This panel closes the rear opening of a ball machine's shell and holds its electrical fittings. Datum: mid-width, ground and the steel frame's rear face; sizes as (x, z), depth outward.

- Opening: 94 mm wide, top at z 336, free below down to z 64. The shell's outside lies 12 mm deep at the bottom and 6 mm at the top.
- M4 screws into the frame: (±31, 287).
- Behind the fittings the frame is open: 44 mm wide from z 276 to 298, and 72 mm wide from there up to z 327.
- Rocker switch, 19 x 12.7 mm body, with barbs that snap behind the panel: (-20, 312). Fuse holder, 12 mm: (20, 312).
- Battery socket, 18 x 11 mm, fitted from behind: (0, 287), with M3 screws 12.5 mm to each side.
- A battery holder is screwed on through the panel at (±14, 144) and (±14, 244). A 38 x 1.5 mm strap passes behind it at z 199.
- Two 10 mm spacers pass through at (±35, 90).
- The plug is pulled by hand. Outdoors, dry; 2,000 a year.

One visible piece with thirteen openings and a rim suits moulding, and ABS is tough enough for a plug pulled by hand. The wall is 2.5 mm.

The panel is a shallow pan of 92 x 267 mm, which leaves 1 mm beside it in the opening. Its floor lies flat on the frame, so the steel around the fittings takes the push on switch and plug. The rim reaches out to 0.5 mm inside the shell's skin and is cut on the same slant, so the gap looks even from top to bottom.

The switch's opening is 18.95 x 12.65 mm, 0.05 mm under its body each way, and that must change. A moulding scatters by more than 0.05 mm, so some panels would pinch the switch or keep it out. Its barbs hold it without any grip, so the opening must be a few tenths of a millimetre larger than the body, at the size that the switch's maker gives for a 2.5 mm wall. The socket needs no grip, since two screws hold it, so its opening is 18.4 x 11.4 mm.

Round pads, 2 mm high, surround the four holder screws. They keep the holder off the floor, and the 1.5 mm strap slips through between them.

CAD program (build123d, mm):

```python
"""Rear panel. The frame's rear face lies at y = 155, and depth runs outward from it along +y."""

from collections import namedtuple
from build123d import *

SKIRT_Z = 37
NECK_Z = 385
Section = namedtuple("Section", "nose bow front_w crown_w rear_w tail front_r rear_r bulge bulge_w", defaults=(0, 0))
NECK = Section(-119, 33, 134, 139, 135, 160, 26, 46)
SHELL_SKIN = {SKIRT_Z: Section(-200, 38, 148, 160, 156, 168, 30, 46),
              211: Section(-175, 34, 142, 152, 146, 164, 26, 46),
              NECK_Z: NECK}
WINDOW_W, WINDOW_TOP = 94, 336  # open toward the skirt, so that the shell lifts off over the wired rear panel
BRACKET_Z = (68, 386)
BRACKET_SCREW_X = 35
BRACKET_SCREW_Z = (BRACKET_Z[0] + 22, BRACKET_Z[1] - 22)
SPACER_D = 10  # the lower two spacers pass through the panel
FRAME_Y = 155
PANEL_T, PANEL_W, PANEL_Z, PANEL_PAD = 2.5, WINDOW_W - 2, (68, WINDOW_TOP - 1), 2
SWITCH_AT, FUSE_AT, SOCKET_AT = (-20, 312), (20, 312), (0, 287)  # x, z
PANEL_SCREWS = [(x, 287) for x in (-31, 31)]
HOLDER_SCREWS = [(x, z) for x in (-14, 14) for z in (144, 244)]  # x, z: below and above the battery's strap
UP = (Align.CENTER, Align.CENTER, Align.MIN)


def pierce(d, *places, depth=8):
    """Round holes through a thin wall, at planes or locations."""
    with Locations(*places):
        Cylinder(d / 2, depth, mode=Mode.SUBTRACT)


REAR = Rot(-90, 0, 0)
BRACKET_SCREWS = [(side * BRACKET_SCREW_X, z) for z in BRACKET_SCREW_Z for side in (-1, 1)]


def on_rear(x, z, y=FRAME_Y):
    """A place on the frame's rear face, with z pointing out of the machine."""
    return Pos(x, y, z) * REAR


def shell_rear(proud):
    """A plane that leans with the shell's rear face."""
    low, high = (Vector(0, SHELL_SKIN[z].tail + proud, z) for z in (SKIRT_Z, NECK_Z))
    return Plane(low, (1, 0, 0), (high - low).cross(Vector(1, 0, 0)))


middle, size = Plane(on_rear(0, sum(PANEL_Z) / 2)), (PANEL_W, PANEL_Z[1] - PANEL_Z[0])
with BuildPart() as panel:
    with BuildSketch(middle):
        RectangleRounded(*size, 5)
    extrude(amount=16, taper=-1)
    with BuildSketch(middle.offset(PANEL_T)):
        RectangleRounded(size[0] - 2 * PANEL_T, size[1] - 2 * PANEL_T, 2.5)
    extrude(amount=16, taper=-1, mode=Mode.SUBTRACT)
    split(bisect_by=shell_rear(-0.5), keep=Keep.BOTTOM)
    with Locations(*(on_rear(*p, FRAME_Y + PANEL_T) for p in HOLDER_SCREWS)):  # the battery's strap passes between these pads
        Cone(4.4, 4.2, PANEL_PAD, align=UP)
    pierce(4.5, *(on_rear(*p) for p in PANEL_SCREWS + HOLDER_SCREWS), depth=12)
    pierce(SPACER_D + 0.5, *(on_rear(*p) for p in BRACKET_SCREWS[:2]))
    pierce(12.2, on_rear(*FUSE_AT))
    pierce(3.2, *(on_rear(SOCKET_AT[0] + x, SOCKET_AT[1]) for x in (-12.5, 12.5)))
    with Locations(on_rear(*SWITCH_AT)):  # rocker switch, held by its barbs; still to be enlarged, to clear the 19 x 12.7 body
        Box(18.95, 12.65, 8, mode=Mode.SUBTRACT)
    with Locations(on_rear(*SOCKET_AT)):  # XT60E panel socket
        Box(18.4, 11.4, 8, mode=Mode.SUBTRACT)

result = panel.part
```
